This part carries a truck's steered drive wheel, which pushes it up with 16 kN. All positions are from the steering axis. Below sits a slewing bearing: its fixed outer ring is 326 mm across with eight M10 threads on a 148 mm radius, and its inner ring, 263 mm across, turns with a motor that stands up through the middle. A steering reducer with a 60 mm pilot sits 210 mm ahead, on four M8 screws at ±44 mm. Two walls take M12 bolts 222.5 mm to each side, 175 mm behind and 30 and 235 mm ahead. Two cover straps need M8 threads 149 mm to each side, 190 mm behind; an M12 x 1 sensor goes 171 mm to the left. Ballast stands 240 mm to each side, a bulkhead 285 mm ahead and a skirt 235 mm behind. 300 a year.

Steering gears mesh across this plate, so the bearing's seat and the reducer's pilot must keep their 210 mm distance. I cut both in one set-up: a recess 3 mm deep and 326.08 mm wide for the outer ring, and a 60 mm bore for the reducer.

The blank is laser cut from 25 mm S355, 476 x 492 mm, which leaves 2 mm to the ballast and 6 mm to the bulkhead. The middle hole is 268 mm, 5 mm wider than the inner ring, which leaves the ring and its motor open from above.

The weakest section runs fore and aft through the axis, where the middle hole and pilot leave 164 mm of width. Half the wheel's load, 8 kN, acts there on a lever of about 128 mm: 1.03 kN m, or some 65 MPa.

Bolts for the ring and walls pass through plain holes. Reducer, straps and sensor screw into the plate, because nuts underneath would be out of reach.

The part in OpenSCAD (millimetres):

```openscad
// Drive plate.

$fn = 360;
eps = 0.01;

CLEAR_10 = 11;
CLEAR_12 = 13.5;

function ring_of(radius, angles) = [for (a = angles) [radius * cos(a), radius * sin(a)]];
function corners_of(half_x, half_y) = [for (sx = [1, -1], sy = [1, -1]) [sx * half_x, sy * half_y]];
function both_sides(points) = [for (s = [1, -1], p = points) [s * p[0], p[1]]];

STRAP_BOLT_Y = 55;
MID_Y = 530;
CHEEK_X = 222.5;
HOOD_SCREWS = both_sides([[149, 363]]);
STEER_Y = 245;
STEER_M = 3;
RING_N = 120;
STEER_N = 20;
STEER_CD = STEER_M * (RING_N + STEER_N) / 2;
SLEW_D = 326;
// depth of the recess that centres the bearing's outer ring, and the play in its diameter
SLEW_PILOT = 3;
SLEW_PLAY = 0.08;
SLEW_OUTER = ring_of(148, [22.5 : 45 : 337.5]);
PLATE_T = 25;
PLATE_BOLTS = both_sides([for (y = [70, 275, 480]) [CHEEK_X, y]]);
REDUCER_BOLTS = corners_of(44, 44);
REDUCER_PILOT = 60;
HOME_AT = [-171, 0];

module rectangle(u0, u1, v0, v1, r) {
    translate([u0 + r, v0 + r])
        offset(r = r)
            square([u1 - u0 - 2 * r, v1 - v0 - 2 * r]);
}

// Round holes from the underside; right through the plate unless a depth is given.
module holes(d, points, depth = PLATE_T + eps) {
    for (p = points)
        translate([p[0], p[1], -eps])
            cylinder(d = d, h = depth + eps);
}

difference() {
    linear_extrude(PLATE_T)
        rectangle(-238, 238, 32 - STEER_Y, MID_Y - 6 - STEER_Y, r = 15);
    holes(268, [[0, 0]]);
    holes(SLEW_D + SLEW_PLAY, [[0, 0]], SLEW_PILOT);
    holes(REDUCER_PILOT, [[0, STEER_CD]]);
    holes(CLEAR_10, SLEW_OUTER);
    holes(CLEAR_12, [for (p = PLATE_BOLTS) [p[0], p[1] - STEER_Y]]);
    holes(8, [for (p = REDUCER_BOLTS) [p[0], STEER_CD + p[1]]]);
    holes(8, [for (p = HOOD_SCREWS) [p[0], STRAP_BOLT_Y - STEER_Y]]);
    holes(12, [HOME_AT]);
}
```
